- Job: tie the tops of the two rear posts of a welded lift column, and close the frame above its rear wall.
- Posts: 76.2 mm square, 487.6 mm apart, fixed at the floor plate.
- Rear wall: 3 mm sheet between the posts, its outer face 7 mm in from their rear faces. Its top edge, 2,470 mm above the floor, is welded to this part's underside.
- Roof: its underside is 2,557 mm above the floor at the posts' rear faces, and rises toward the front.
- Load: 2.1 kN sideways at the top when the arm's slide brakes, at worst taken by the rear posts and this part alone.
- Indoors, painted with the frame.
- 40 a year.

The part works as the beam of a portal. With posts fixed about 2.49 m below its axis, its ends see roughly 2,100 × 2.49 / 4 = 1.3 kN m.

Square S235 tube of 76.2 x 3.2 mm has a section modulus near 20,900 mm³, its rounded corners counted, so the stress is about 63 MPa. It is as deep as the posts, so its faces line up with theirs and the welds run all round.

It fills 2,470 to 2,546 mm, which leaves 11 mm under the roof at the rear.

The tube's outer corners have a radius of 6.4 mm. The wall sheet starts 7 mm in, so its edge meets the flat of the underside and not the curve.

Two square saw cuts at 487.6 mm finish it. It needs no holes, since everything is welded to it.

The model, in build123d:

```python
"""Lintel. It is drawn on end: z runs from one post to the other, and the origin is on the tube's axis at one sawn end."""

from typing import NamedTuple
from build123d import *

COLUMN_W = 640
POST = 76.2
POST_WALL = 3.2
INNER_W = COLUMN_W - 2 * POST


def facing(at, normal):
    return Plane(at, z_dir=normal).location


def round_body(points):
    return Solid.revolve(Face(Wire.make_polygon([(r, 0, z) for r, z in points])), 360, Axis.Z)


def drill(bores):
    """Cuts these holes in the piece that is being built."""
    cutters = []
    for b in bores:
        r, wide = b.d / 2, (b.tap or b.ream or b.d) / 2
        mouth = [(0, -1), (b.sink / 2 + 1, -1), (wide, b.sink / 2 - wide)] if b.sink else [(0, -0.2), (wide, -0.2)]
        tip = [(wide, b.depth), (0, b.depth)] if b.through else [(wide, b.sized), (r, b.sized), (r, b.depth), (0, b.depth + 0.6 * r)]
        cutters.append(facing(b.at, b.along) * round_body(mouth + tip))
    if cutters:
        add(cutters, mode=Mode.SUBTRACT)


class Tube(NamedTuple):
    """A sawn length of rectangular tube along z; the ends may be bevelled about x."""
    w: float
    h: float
    wall: float
    length: float
    start: float = 0
    end: float = 0


LINTEL = Tube(POST, POST, POST_WALL, INNER_W)
t = LINTEL
bores = ()

with BuildPart() as piece:
    with BuildSketch(Plane.XY.offset(-t.h)):
        RectangleRounded(t.w, t.h, 2 * t.wall)
        RectangleRounded(t.w - 2 * t.wall, t.h - 2 * t.wall, t.wall, mode=Mode.SUBTRACT)
    extrude(amount=t.length + 2 * t.h)
    split(bisect_by=Plane(Rot(t.start, 0, 0)), keep=Keep.TOP)
    split(bisect_by=Plane(Pos(0, 0, t.length) * Rot(t.end, 0, 0)), keep=Keep.BOTTOM)
    drill(bores)

result = piece.part
```
